This part crosses the top of a test dummy's steel trunk, carries both arms and takes the lift of the hoist. Datum is its centre: x sideways, y back, z up.

- Spine, 80 × 50 mm, joins from below at x = 0. The neck post, 50 mm square, joins in front at x = 0.
- Shoulder pivots turn about the x axis. Their 45 mm friction discs bear at x = ±220. Each needs an M10 stud, 14 mm deep, and an 8 mm stop pin, 14 deep, at 16 mm radius, 52.5° above straight forward. The stud pulls with 8.6 kN.
- Lifting brackets sit underneath at z = −25. Their M8 threads are at x = ±119 and ±141, y = −8. Each lifts with up to 1.23 kN.
- Two M4 posts for a panel stand on the back at x = ±70, z = 0.

The trunk must weigh about 32 kg, so mass is welcome here. 20 a year.

At x = ±220 a friction disc 45 mm across needs a flat, solid face. A 50 mm square bar gives just that, so the beam is a 440 mm length of S235, sawn and then milled flat at both ends.

Lifting barely loads it. 1.23 kN acting 90 mm outside the spine makes 111 N m, or about 5 MPa in the full section. A tube would be strong enough, but it would need inserts for the studs, and the drilled bar's 8.5 kg counts toward the trunk's weight.

Each end has an M10 thread, 16.5 mm deep, which leaves 2.5 mm below the stud's tip so that its shoulder seats, and a reamed press hole for the stop pin. The bracket screws drop in from above through 9 mm holes. Their counterbores, 14 mm wide and 16 deep, sink the heads and let an M8 × 50 reach 16 mm into the bracket. Two M4 threads in the back take the panel posts. S235 welds readily to spine and neck.

CAD program (CadQuery, mm):

```python
"""Shoulder beam."""

import math
import cadquery as cq

X = cq.Vector(1, 0, 0)
Y = cq.Vector(0, 1, 0)
Z = cq.Vector(0, 0, 1)
BOTH = (1, -1)  # the dummy's left (+x) and right
PITCH = {4: 0.7, 10: 1.5}
PRESS = 0.02


def blind_hole(at, along, d, depth, core, deep, head=0):
    """The hole's cutter: finished to depth, with the core drill's point beyond; head is the countersink's diameter."""
    mouth = [(head / 2, 0), (d / 2, (head - d) / 2)] if head else [(d / 2, 0)]
    points = [(0, 0), *mouth, (d / 2, depth), (core / 2, depth), (core / 2, deep), (0, deep + 0.3 * core)]
    plane = cq.Plane(origin=at, xDir=along.cross(Z), normal=Z)
    return cq.Workplane(plane).polyline(points).close().revolve(360, (0, 0), (0, 1))


def tapped(at, along, d, depth):
    return blind_hole(at, along, d, depth, d - PITCH[d], depth + 2 * PITCH[d])


def press_seat(at, along, d, depth):
    """Reamed undersize for an m6 pin."""
    return blind_hole(at, along, d - PRESS, depth, round(d - PRESS - 0.2, 1), depth + 0.5, d + 0.8)


EYE_X = 130
SHOULDER_X = 280
SWING_RANGE = (-45, 150)

# Pivot
THREAD = 10
GRIP = 14
RELIEF = 2.5
PIN = 8
PIN_R = 16
PIN_DEPTH = 14
REACH = 60

TRUNK_BAR = 50
SHOULDER_L = 2 * (SHOULDER_X - REACH)
PANEL_POST_X = 70
EYE_BOLT_X = 11
EYE_BOLT_Y = -8
SWING = math.radians(sum(SWING_RANGE) / 2)
SWING_PIN = cq.Vector(0, -math.cos(SWING), math.sin(SWING))

# Bar with the counterbored holes of the eye bolts
result = (
    cq.Workplane("XY")
    .box(SHOULDER_L, TRUNK_BAR, TRUNK_BAR)
    .faces(">Z")
    .workplane(origin=(0, 0, 0))
    .pushPoints([(s * EYE_X + k * EYE_BOLT_X, EYE_BOLT_Y) for s in BOTH for k in BOTH])
    .cboreHole(9, 14, 16)
)

for s in BOTH:
    # The stud's thread and the stop pin's hole in the face that a friction disc lies on
    end = X * (s * SHOULDER_L / 2)
    result = result.cut(tapped(end, X * -s, THREAD, GRIP + RELIEF))
    result = result.cut(press_seat(end + SWING_PIN * PIN_R, X * -s, PIN, PIN_DEPTH))

    # Panel post's thread
    result = result.cut(tapped(cq.Vector(s * PANEL_POST_X, TRUNK_BAR / 2, 0), Y * -1, 4, 9))
```
